At the front end of each boom on a drone, a pod joins the boom tube to a lift motor and fairs both. Datum: motor axis at the motor's seat; y outward along the boom, z up, mm.

- Boom tube: Ø42, end centre at (0, −130, 13), rising 3.5° inboard; a notch 6 wide and 8 deep crosses its end level
- Motor plate: 50 × 180 × 3.04, from y −121 to 59, seated at z 3.04, fitted from below
- Its screws: M3 at x ±20.5, y −114, −52 and 52
- Motor: Ø88, turning below the plate
- Controller: hangs below the plate; its capacitors, 25 wide and 12.5 high, lie on top
- Leads: two of Ø4 and one of Ø2.5, from the tube's Ø40 bore to the controller's plug, which stands up through the plate at y −112, 20 wide and up to z 18
- Load: 150 N up and 5.4 N m about the motor axis
- The notch must set the rotor's axis upright
- Rain, 30 m/s airflow
- 120 a year

Thrust acts 130 mm beyond the tube, so the pod must carry 150 × 0.13 = 19.5 N m as well as look after the airflow. A 1.3 mm fairing alone would twist.

Two 2.5 mm walls therefore stand over the lines of plate screws, with a third across the front. With the roof above and the metal plate below they close a box from tube to motor. The walls leave 38.5 mm between them and the screws' bosses 32 mm, enough for the capacitors.

The socket takes about 66 mm of the tube with 0.3 mm for glue. Two keys in it enter the notch, so the rotor's axis is right before the glue sets. A 30 mm hole in the socket's floor lets the leads through.

PA12 powder printing forms socket, keys and box together. The underside is open for the plate, which also lets the powder out. Six M3 inserts sit in 9 mm bosses, and the skin is cut back 3 mm all round the turning motor.

The part in build123d (millimetres):

```python
"""Front pod."""

import math
from bisect import bisect
from build123d import *

LENGTH = 2263
BOND = 0.3  # room for glue round a tube or plug in a printed bore, on the diameter
GAP = 0.5  # round the motor plate, and between the keys' ends and the floor of the notch
LEAD = 0.6  # lead-in at the mouth of a bore
FAR = 700  # reach of a cut that goes right through
BOOM_Z = 338
DROOP = 3.5
BOOM_TUBE = (42, 40)
BOOM_NOTCH = (6, 8)  # across the end of the tube, width and depth: the pod's keys in it set the rotor's axis
SADDLE_D = 49
ROTOR_ARM, MOTOR_Z, TUBE_END = 600, 296, 471  # from the boom's crown, where the axes of its two tubes meet at height BOOM_Z, to a rotor; height of the motor's seat; from the crown to a tube's end
POD_TAIL = [(-188, 15, 4, 12, 20), (-150, 27, -7, 8, 20), (-100, 41, -16, 5, 21), (-50, 52, -22, 2, 22), (0, 55, -24, 0, 21)]
FRONT_POD = POD_TAIL + [(45, 51, -24, -3, 18), (85, 38, -22, -6, 9), (112, 20, -18, -10, -1), (123, 3, -14, -12, -10)]
POD_NECK = [(-196, 22.6, -5.3, 17.3, 39.9), (-112, 22.8, -10.6, 12.2, 35), (-60, 20, -10, 9, 29), (-25, 15, -6, 7, 23), (5, 8, 0, 6, 15)]
POD_WALL, NECK_WALL, POD_ROOM, BELL_GAP = 1.3, 2, -124, 3
MOUNT_T, MOUNT_W, MOUNT_Y = 3.04, 50, (-121, 59)
MOUNT_PITCH, MOUNT_ROWS, MOUNT_WALL = 41, (-114, -52, 52), 2.5  # plate, roof and a wall over each line of screws make a box from tube to motor
MOUNT_SCREWS = [(x, y) for y in MOUNT_ROWS for x in (-MOUNT_PITCH / 2, MOUNT_PITCH / 2)]
LIFT = dict(d=88, h=42, base=56, pcd=40, stack=20, teeth=36)
INSERT_L = {3: 5, 4: 6, 5: 7}
DOWN = (0, 0, -1)
LEFT = (1, 0, 0)
ON_BASE = (Align.CENTER, Align.CENTER, Align.MIN)
CUT = Mode.SUBTRACT


def block(x=(-FAR, FAR), y=(-FAR, LENGTH), z=(-FAR, FAR)):
    (x0, x1), (y0, y1), (z0, z1) = sorted(x), sorted(y), sorted(z)
    return Solid.make_box(x1 - x0, y1 - y0, z1 - z0, Plane((x0, y0, z0)))


def about(middle, width):
    return middle - width / 2, middle + width / 2


def run(ends):
    return ends[1] - ends[0]


def rod(start, way, d, length):
    return Solid.make_cylinder(d / 2, length, Plane(start, z_dir=way))


def bore(mouth, way, d, depth, lead=LEAD):
    """A hole from its mouth along way, with a lead-in."""
    outline = Wire.make_polygon([(0, 0, -1), (d / 2 + lead, 0, -1), (d / 2 + lead, 0, 0), (d / 2, 0, lead), (d / 2, 0, depth), (0, 0, depth)])
    return Plane(mouth, z_dir=way) * Solid.revolve(Face(outline), 360, Axis.Z)


def facing(origin, z_dir, x_dir=None):
    return Location(Plane(origin, x_dir=x_dir, z_dir=z_dir))


def insert_hole(place, d):
    """For a heat-set insert whose face lies at place."""
    return place * bore((0, 0, 0), DOWN, d + 1, INSERT_L[d] + 1.2, 0.3)


BOOM_WAYS = [Vector(0, way * math.cos(math.radians(DROOP)), -math.sin(math.radians(DROOP))) for way in (-1, 1)]
MOUNT_INSERTS = [facing((x, y, MOUNT_T), DOWN) for x, y in MOUNT_SCREWS]


def between(rows, at):
    """The row at a station, on curves that pass through the given rows and never overshoot them."""
    rates = [[(v - u) / (b[0] - a[0]) for u, v in zip(a, b)] for a, b in zip(rows, rows[1:])]
    slopes = [rates[0], *([2 * p * q / (p + q) if p * q > 0 else 0 for p, q in zip(a, b)] for a, b in zip(rates, rates[1:])), rates[-1]]
    k = min(max(bisect([row[0] for row in rows], at) - 1, 0), len(rows) - 2)
    h = rows[k + 1][0] - rows[k][0]
    t = (at - rows[k][0]) / h
    return [(1 + 2 * t) * (1 - t) ** 2 * a + t * (1 - t) ** 2 * h * p + t * t * (3 - 2 * t) * b + t * t * (t - 1) * h * q
            for a, b, p, q in zip(rows[k], rows[k + 1], slopes[k], slopes[k + 1])]


def stations(start, end, count):
    return [start + (end - start) * k / (count - 1) for k in range(count)]


def handle(fullness):
    """How far the poles of a section's quarter stand from its ends."""
    return (8 * 2 ** (-1 / fullness) - 4) / 3


def oval(y, half, low, mid, high, below, above, lean=0.0):
    """A section across y, widest at the height mid, with a fullness below and above. With lean, both halves fall in from there and leave a chine."""
    quarters = []
    for side, reach, n in ((1, high - mid, above), (-1, high - mid, above), (-1, low - mid, below), (1, low - mid, below)):
        k = handle(n)
        poles = [(side * half, y, mid), (side * half * (1 - lean * k), y, mid + k * reach), (side * half * k * (1 - lean), y, mid + reach), (0, y, mid + reach)]
        quarters.append(Edge.make_bezier(*(poles if side * reach > 0 else poles[::-1])))
    return Wire(quarters)


def pod_body(rows, start, end, wall=0.0, shape=(4, 2, 0.14)):
    sections = []
    for t in stations(0, 1, 13):
        y = start + (end - start) * t * (1.6 - 0.6 * t)
        row = between(rows, y)
        inset = [wall * math.hypot(1, b - a) for a, b in zip(row, between(rows, y + 1))]
        sections.append(oval(y, row[1] - inset[1], row[2] + inset[2], row[3], row[4] - inset[4], *shape))
    return Solid.make_loft(sections)


def cut_each(solids):
    for solid in solids:
        add(solid, mode=CUT)


def tube_socket(floor, depth):
    """For the end of a boom tube, with two keys that enter its notch."""
    width, length = BOOM_NOTCH
    with BuildPart() as socket:
        add(bore((0, 0, depth), DOWN, BOOM_TUBE[0] + BOND, depth, 0.4))
        with BuildSketch(Plane.YZ) as key:
            Rectangle(width - 0.1, length - GAP, align=(Align.CENTER, Align.MIN))
            chamfer(key.vertices().group_by(Axis.Y)[-1], 1)
        extrude(amount=SADDLE_D, both=True, mode=CUT)
        Cylinder(BOOM_TUBE[1] / 2 - 1, length, align=ON_BASE)
    return floor * socket.part


def mount_outline(grow=0.0):
    with BuildSketch() as outline:
        with Locations((0, sum(MOUNT_Y) / 2)):
            RectangleRounded(MOUNT_W + 2 * grow, run(MOUNT_Y) + 2 * grow, 5 + grow)
    return outline.sketch


rows = FRONT_POD

socket = facing(Vector(0, -ROTOR_ARM, BOOM_Z - MOTOR_Z) + BOOM_WAYS[1] * TUBE_END, -BOOM_WAYS[1], LEFT)
over_plate, front = (MOUNT_T, 2 * BOOM_TUBE[0]), MOUNT_ROWS[-1]
with BuildPart() as room:
    add(pod_body(rows, POD_ROOM, rows[-2][0] - 4, POD_WALL))
    add(pod_body(POD_NECK, POD_ROOM - 1, POD_NECK[-2][0] - 15, NECK_WALL, (2, 2)))
    cut_each([*(block(about(x, MOUNT_WALL), (POD_ROOM - 2, front), over_plate) for x in about(0, MOUNT_PITCH)),
              block(about(0, MOUNT_PITCH), about(front, MOUNT_WALL), over_plate)])
    add([place * rod((0, 0, 0), DOWN, 9, 30) for place in MOUNT_INSERTS], mode=CUT)
with BuildPart() as shell:
    add(pod_body(rows, rows[0][0], rows[-1][0]))
    add(pod_body(POD_NECK, POD_NECK[0][0], POD_NECK[-1][0], shape=(2, 2)))
    add(room.part, mode=CUT)
    cut_each([tube_socket(socket, 100), socket * rod((0, 0, 1), DOWN, BOOM_TUBE[1] - 10, 9)])
    with BuildSketch(Plane.XY.offset(MOUNT_T)):
        add(mount_outline(GAP))
    extrude(amount=-40, mode=CUT)
    add(rod((0, 0, -4), DOWN, LIFT["d"] + 2 * BELL_GAP, 30), mode=CUT)
    add([insert_hole(place, 3) for place in MOUNT_INSERTS], mode=CUT)

result = shell.part
```
